Somebody has to steady the robot's rear end by hand on a tail lift. Design the grip for that.

It is welded to a level steel cross tube, 19 outside with 1.5 wall, which is free for 80 mm on each side of its middle. The grip points backward, 32° above level. Take the cross tube's axis as datum.

A sensor box 90 wide stands in the middle of the tube and reaches 35 towards the grip. Its lead, 3 thick, comes out at one end of the box and hangs down 76 from the middle. A gloved hand needs about 35 mm between box and grip.

Allow 300 N in any direction. It works outdoors, in mud. We need 30 a year.

A plain U of bent tube does it, with no separate grip to come loose. Mild steel welds straight to the cross tube and is painted with it.

The tube is 12 x 1.5. The legs stand 130 apart, which leaves 14 free on each side of the box and 3.5 to the hanging lead. The grip's centre line is 76 from the datum, so its inner side is at 70 and 35 mm stay free for the fingers. The corners are bent to a radius of 24.

The legs end 5 from the cross tube's axis, inside its wall, so each is located in a hole before it is welded.

The worst case is 300 N square to the U, at 66.5 from the tube's surface, shared by two legs. That is 10 N m a leg on 116 mm³, or 86 MPa.

CAD program (FreeCAD, mm):

```python
"""Handle. The cross tube's axis is y; z points from it to the grip, backward and 32 degrees above level."""

import math

import FreeCAD as App
import Part
from FreeCAD import Vector

TUBE_WALL = 1.5
HANDLE_D = 12
HANDLE_W = 130
HANDLE_L = 76
HANDLE_R = 24
HANDLE_FROM = 5

y = HANDLE_W / 2
k = HANDLE_R * (1 - math.sqrt(0.5))  # from the corner's sides to the middle of its arc

path = Part.Wire([
    Part.LineSegment(Vector(0, -y, HANDLE_FROM), Vector(0, -y, HANDLE_L - HANDLE_R)).toShape(),
    Part.Arc(
        Vector(0, -y, HANDLE_L - HANDLE_R),
        Vector(0, -y + k, HANDLE_L - k),
        Vector(0, -y + HANDLE_R, HANDLE_L),
    ).toShape(),
    Part.LineSegment(Vector(0, -y + HANDLE_R, HANDLE_L), Vector(0, y - HANDLE_R, HANDLE_L)).toShape(),
    Part.Arc(
        Vector(0, y - HANDLE_R, HANDLE_L),
        Vector(0, y - k, HANDLE_L - k),
        Vector(0, y, HANDLE_L - HANDLE_R),
    ).toShape(),
    Part.LineSegment(Vector(0, y, HANDLE_L - HANDLE_R), Vector(0, y, HANDLE_FROM)).toShape(),
])


def rod(radius):
    """A round bar of this radius along the path."""
    profile = Part.Wire([Part.makeCircle(radius, Vector(0, -y, HANDLE_FROM), Vector(0, 0, 1))])
    return path.makePipeShell([profile], True, False)


handle = rod(HANDLE_D / 2).cut(rod(HANDLE_D / 2 - TUBE_WALL))

result = handle
Part.show(result)
```
